This middle section of a 112 mm pressure hull, for 150 m of sea water, carries every cable port and receives a pull-out battery; 1,500 are needed a year. Counted aft from the face where the front tube butts, that tube has a 108.8 mm seal bore to 12.5 mm ahead and an M108 × 1 thread from there to 21 mm; the battery's 108.7 mm spigot, with its own O-rings, enters 10.5 mm from the rear face at 84 mm; electronics 99.4 mm across end at 64 mm on four M3 rods at 43.5 mm radius; the battery plug has a 19.9 mm nose and two screws 32 mm apart; below the axis, a 4 mm key pin pressed in at 46 mm guides the battery, and a vent patch covers a 4 mm hole at 28 mm. Outside it takes thirteen M10 × 1 fittings with 4 mm studs and 15.6 mm flanges, a card port with a 19.9 mm nose, two flanged sockets with 9.9 mm noses (all three with M2.5 screws 33 mm apart), and two M4 pegs at 69 mm.

Sixteen ports fit as two rows of eight, at 17 and 46 mm, every 45°. I turn the ring from a 6061-T6 billet, index it under the mill for flats and ports, and anodise it against the sea.

The bore is 100 mm, which clears the electronics. Flats 54 mm from the axis leave 4 mm of wall, so the studs end flush inside. Hoop stress there is about 1.5 × 54 / 4 = 20 MPa. In the 1.6 mm lip round the battery's seals it reaches 1.5 × 56 / 1.6 = 53 MPa, and 6061-T6 yields at about 240 MPa.

The flanged fittings sit on flats at 53.2 mm, top and bottom. Their screws stand 16.5 mm off centre, where the wall is 6 mm thick, so 5 mm blind holes stay closed.

A 4 mm bulkhead from 69 mm carries the battery plug. The step ahead of it seats the electronics' rods, and the pegs screw into the same thick section. At the front, two O-ring grooves lie between shoulder and thread, which keeps the thread dry. The rear is a plain 108.8 mm bore with a flared mouth for the battery's seals.

CAD program (CadQuery, mm):

```python
"""Port ring. z runs aft along the hull's axis and y up; the face where the front tube butts lies at z = 128."""

import math
import cadquery as cq

SIDES = (1, -1)
COARSE = {2: 0.4, 2.5: 0.45, 3: 0.5, 4: 0.7, 5: 0.8, 6: 1}


def polar(r, degrees, z=0):
    return cq.Vector(r * math.cos(math.radians(degrees)), r * math.sin(math.radians(degrees)), z)


def tapped(at, along, size, length):
    pitch = COARSE[size]
    return at, along, size - pitch, length + 2 * pitch + 0.3 * size, size, length


def flange_hole(at, along):
    """A short blind M2.5 in a wall that must stay tight."""
    return at, along, 2.05, 5, 2.5, 3.7


def groove(d, root, start, width):
    return [(d, start), (root, start), (root, start + width), (d, start + width)]


def turned_round(points, z):
    """A piece of profile set down at z, end for end."""
    return [(d, z - along, *rest) for d, along, *rest in reversed(points)]


HULL_D, SEAL_BORE, HULL_THREAD, CABIN_D = 112, 108.8, 108, 100
CAP_BORE = 102.6
HULL_SEAL = 105.6
SPIGOT_LENGTH, SEAL_WIDTH, SPIGOT_SEALS, SPIGOT_THREAD = 21, 2.6, (2.4, 6.8), 13.5  # the seals pass no thread, and keep it dry
SPIGOT = [(SEAL_BORE - 0.1, 0), *[p for z in SPIGOT_SEALS for p in groove(SEAL_BORE - 0.1, HULL_SEAL, z, SEAL_WIDTH)], (SEAL_BORE - 0.1, 10.5), (HULL_THREAD, 11),
          (106.2, 11), (106.2, SPIGOT_THREAD), (HULL_THREAD, SPIGOT_THREAD), (HULL_THREAD, SPIGOT_LENGTH, 0.7)]
TUBE_MOUTH = [(110, 0), (SEAL_BORE, 1.6)]
RING_Y = 128
RING_END = 212
STACK_SEAT = 192
BULKHEAD = 197
BULKHEAD_BACK = 201
KEY_PIN = (0, -46)
CONNECTOR_D = 20
CONNECTOR_SCREWS = [(16 * side, 0) for side in SIDES]  # drilled in one jig with the key's holes, they clock both halves
BREATHER = (0, -28)  # the air that the battery pushes ahead of it goes into the hull

# (diameter, z, chamfer)
OUTSIDE = [*turned_round(SPIGOT, RING_Y), (HULL_D, RING_Y, 0.3), (HULL_D, RING_END, 0.3)]
INSIDE = [(CAP_BORE, RING_Y - SPIGOT_LENGTH, 0.5), (CAP_BORE, 132), (CABIN_D, 133), (CABIN_D, STACK_SEAT), (81, STACK_SEAT), (81, BULKHEAD), (CONNECTOR_D, BULKHEAD), (CONNECTOR_D, BULKHEAD_BACK),
          (SEAL_BORE, BULKHEAD_BACK), *turned_round(TUBE_MOUTH, RING_END)]
PORT_ROWS, PORT_FLAT, PORT_THREAD, PORT_WIDTH = (145, 174), 54, 10, 22
PORT_ANGLES = range(0, 360, 45)  # about the hull, from +x upward
TOP_FLAT, TOP_FLAT_ENDS, CARD_D, CARD_SEAL = 53.2, (130, 184), 20, (23.8, 1.2)
KEEL_FLAT_WIDTH = 20  # under the accessory socket, as deep as the top flat
FLANGE_LENGTH = 40
FLANGE_SCREWS = [16.5 * side for side in SIDES]  # the tether socket's stand as wide as the card port's, where the wall takes a blind thread
STACK_RODS = [polar(43.5, 22.5 + 90 * k) for k in range(4)]
COLLAR_Y = 197
# (at, along, d, depth, tap, tap_depth, ream)
PORT_RING_HOLES = [*[tapped((-p.x, p.y, STACK_SEAT), (0, 0, 1), 3, 5.8) for p in STACK_RODS],
                   *[tapped((side * HULL_D / 2, 0, COLLAR_Y), (-side, 0, 0), 4, 8) for side in SIDES],
                   *[flange_hole((x, side * TOP_FLAT, PORT_ROWS[row]), (0, -side, 0)) for side, row in ((1, 0), (1, 1), (-1, 1)) for x in FLANGE_SCREWS],
                   *[((*p, BULKHEAD_BACK), (0, 0, -1), 3.2, 6) for p in CONNECTOR_SCREWS],
                   ((*KEY_PIN, BULKHEAD_BACK), (0, 0, -1), 3.8, 7, 0, 0, 3.97), ((*BREATHER, BULKHEAD_BACK), (0, 0, -1), 4, 6)]


def broken(points):
    """A profile with its chamfers worked in, as (radius, z)."""
    corners = [cq.Vector(p[0] / 2, p[1], 0) for p in points]
    out = []
    for k, (point, at) in enumerate(zip(points, corners)):
        if len(point) > 2:
            ends = [at + (other - at).normalized() * point[2] for other in (corners[k - 1], corners[(k + 1) % len(corners)])]
        else:
            ends = [at]
        out += [(p.x, p.y) for p in ends]
    return out


def pin(at, along, d, length):
    return cq.Solid.makeCylinder(d / 2, length, cq.Vector(at), cq.Vector(along))


def drill(body, at, along, d, depth, tap=0, tap_depth=0, ream=0):
    """Cuts a drilled, tapped or reamed hole into the body."""
    at, along = cq.Vector(at), cq.Vector(along)
    point, start = 0.3 * d, at - along * 0.5
    body = body.cut(pin(start, along, ream or d, depth - point + 0.5))
    body = body.cut(cq.Solid.makeCone(d / 2, 0, point, at + along * (depth - point), along))
    if tap:
        body = body.cut(pin(start, along, tap, tap_depth + 0.5))
    return body


ring = (
    cq.Workplane("XZ")
    .polyline(broken([*OUTSIDE, *reversed(INSIDE)]))
    .close()
    .revolve(360, (0, 0, 0), (0, 1, 0))
)

# side ports: a flat with two threaded holes
row_pitch = PORT_ROWS[1] - PORT_ROWS[0]
port = (
    cq.Workplane(cq.Plane(origin=(PORT_FLAT, 0, sum(PORT_ROWS) / 2), xDir=(0, 0, 1), normal=(1, 0, 0)))
    .slot2D(row_pitch + PORT_WIDTH, PORT_WIDTH)
    .extrude(5)
)
for angle in PORT_ANGLES:
    if angle != 90:
        ring = ring.cut(port.rotate((0, 0, 0), (0, 0, 1), angle))
        for y in PORT_ROWS:
            ring = ring.cut(pin(polar(PORT_FLAT, angle, y), polar(-1, angle), PORT_THREAD, 8))

# top flat with the card port
ring = ring.cut(
    cq.Workplane("XY")
    .box(FLANGE_LENGTH, 5, TOP_FLAT_ENDS[1] - TOP_FLAT_ENDS[0], centered=(True, False, False))
    .translate((0, TOP_FLAT, TOP_FLAT_ENDS[0]))
)
for row, size in ((0, CARD_SEAL), (0, (CARD_D, 8)), (1, (PORT_THREAD, 8))):
    ring = ring.cut(pin((0, TOP_FLAT, PORT_ROWS[row]), (0, -1, 0), *size))

# keel flat
ring = ring.cut(
    cq.Workplane("XY")
    .box(FLANGE_LENGTH, 5, KEEL_FLAT_WIDTH, centered=(True, False, True))
    .translate((0, -TOP_FLAT - 5, PORT_ROWS[1]))
)

for hole in PORT_RING_HOLES:
    ring = drill(ring, *hole)

result = ring
```
